Cartons that roll down a gravity conveyor end up against this bar. It joins two upright steel arms, 40 mm wide, whose inner faces are 505.2 mm apart; the arms cover its ends completely.

The worst blow is 3,150 N, level and along the bed, from a carton at least 300 mm wide that strikes in the middle. The bar should have a flat face at least 12 mm high, so as not to cut cardboard, and be light enough to swing up with one hand. It lives in damp docks. 1,500 a year.

Rectangular tube gives a flat face and little mass. I lay a 40 × 20 mm section with its 40 mm side along the blow, so it matches the arms' width and is deepest where it is bent.

With the ends taken as hinged and the load spread over 300 mm, the middle sees 1,575 × (252.6 − 75) = 280 N m. In a 1.5 mm wall that is about 170 N/mm², and S235 yields at 235. The welded ends will help further.

The tube is sawn square to 505.2 mm. Since the arms seal both ends, the air inside would blow through the last weld. A 4 mm vent, 20 mm from one end and in one of the 40 mm walls, lets it out and stays off the face that cartons touch.

The part in CadQuery (millimetres):

```python
"""Stop bar. The arms close both its ends, so it has a vent for welding; +x is the underside as it hangs."""

import cadquery as cq

WIDTH = 584
POST = 45
WRAP_T = 4
FLANGE_IN = 1  # from the post's inner face to the flange's
PIN_WASHER_T = 1.6  # ISO 7089
ARM_W = 40
ARM_PLAY = 1
BAR_H, BAR_WALL, BAR_R = 20, 1.5, 2.5
VENT_D, VENT_IN = 4, 20
POST_X = (WIDTH - POST) / 2
POST_FACE = POST_X - POST / 2
FLANGE_X = POST_FACE - FLANGE_IN
ARM_X = FLANGE_X + WRAP_T + PIN_WASHER_T + ARM_PLAY


def box_tube(width, height, wall, radius, length):
    outer = cq.Workplane("XY").rect(width, height).extrude(length).edges("|Z").fillet(radius)
    inner = (
        cq.Workplane("XY")
        .rect(width - 2 * wall, height - 2 * wall)
        .extrude(length)
        .edges("|Z")
        .fillet(radius - wall)
    )
    return outer.cut(inner)


tube = box_tube(BAR_H, ARM_W, BAR_WALL, BAR_R, 2 * ARM_X)
vent = cq.Workplane("YZ").center(0, VENT_IN).circle(VENT_D / 2).extrude(BAR_H)
bar = tube.cut(vent)

result = bar
```
